Cover the belt drive on the outside of a robot's elbow. 80 covers a year. Origin: the elbow's axis on the mounting plate's outer face; z along the forearm.

What must fit beneath:
- a pulley on the axis, 40 mm across with its belt, reaching 12.5 mm high;
- two cables, 5 mm thick at most, that leave the hollow shaft, bend over the pulley and go back through the plate at z = 38; they reach 20 mm high;
- a small pulley at z = 64, and four motor screws round it whose heads reach 16.9 mm from its centre. All of these shift 1 mm either way when the belt is tensioned.

The plate is 4 mm thick and has M2.5 threads right through it, at (±18.7, -18.7) and (±22, 82). It is round at radius 48 about the axis and runs square to z = 92; stay within it.

The elbow gets knocked against door frames and hosed down (IP65). Keep it light.

The room inside follows its contents: radius 23 round the large pulley, narrowing to 18.5 round the motor. There the screw heads sweep to 17.6 mm when the belt is tensioned. It is 20.5 mm high, just over the cables, under a roof of 1.5 mm.

Outside, the cover tapers the same way, from radius 31 to two small corners that hold the upper screws. The wall is 8 mm thick round the axis, because the lower screws run down inside it. They are M2.5 x 20, and their heads lie 3.5 mm under the top face, out of reach of a door frame. A 1.5 mm chamfer lets the rim slide off one.

The cover is milled from 6061-T6, from both sides. A bent sheet cover would need a flange outside the belt for its screws. A film of sealant under the broad rim keeps the water out, and thread locker seals the four screws, whose threads open into the elbow.

The model, in OpenSCAD:

```openscad
// Elbow cover. The plate's outer face is at x = 48, and x points away from it; y = z = 0 is the elbow's axis.

$fn = 96;
eps = 0.01;

ELBOW_X1 = 44;
ELBOW_MOTOR_Z = 64;
ELBOW_COVER_X = 68;
CLEARANCE = 2.9;  // M2.5
CAP_HEAD = 4.5;   // M2.5

function polar(r, angle) = [r * cos(angle), r * sin(angle)];

ELBOW_COVER_SCREWS = [polar(26.5, 225), polar(26.5, 315), [-22, 82], [22, 82]];

x0 = ELBOW_X1 + 4;
x1 = ELBOW_COVER_X + 2;
seat = x0 + 16;
rim = 1.5;

// The face inside a band round circles [u, v, r], drawn in by "inset".
module wrap(circles, inset = 0) {
    hull()
        for (c = circles)
            translate([c[0], c[1]]) circle(c[2] - inset);
}

// The sketch, extruded from w0 to w1 along x, with u along y and v along z.
module pad(w0, w1) {
    rotate([90, 0, 90])
        translate([0, 0, w0])
            linear_extrude(w1 - w0) children();
}

module plate() {
    outline = [[0, 0, 31], [21, 81, 6], [-21, 81, 6]];
    hull() {
        pad(x0, x1 - rim) wrap(outline);
        pad(x0, x1) wrap(outline, rim);
    }
}

// Clearance holes, with counterbores above the seats.
module clear() {
    for (p = ELBOW_COVER_SCREWS) {
        pad(x0 - eps, seat + eps) translate(p) circle(d = CLEARANCE);
        pad(seat, x1 + eps) translate(p) circle(d = CAP_HEAD + 0.5);
    }
}

difference() {
    plate();
    pad(x0 - eps, ELBOW_COVER_X + 0.5)
        wrap([[0, 0, 23], [0, ELBOW_MOTOR_Z, 18.5]]);
    clear();
}
```
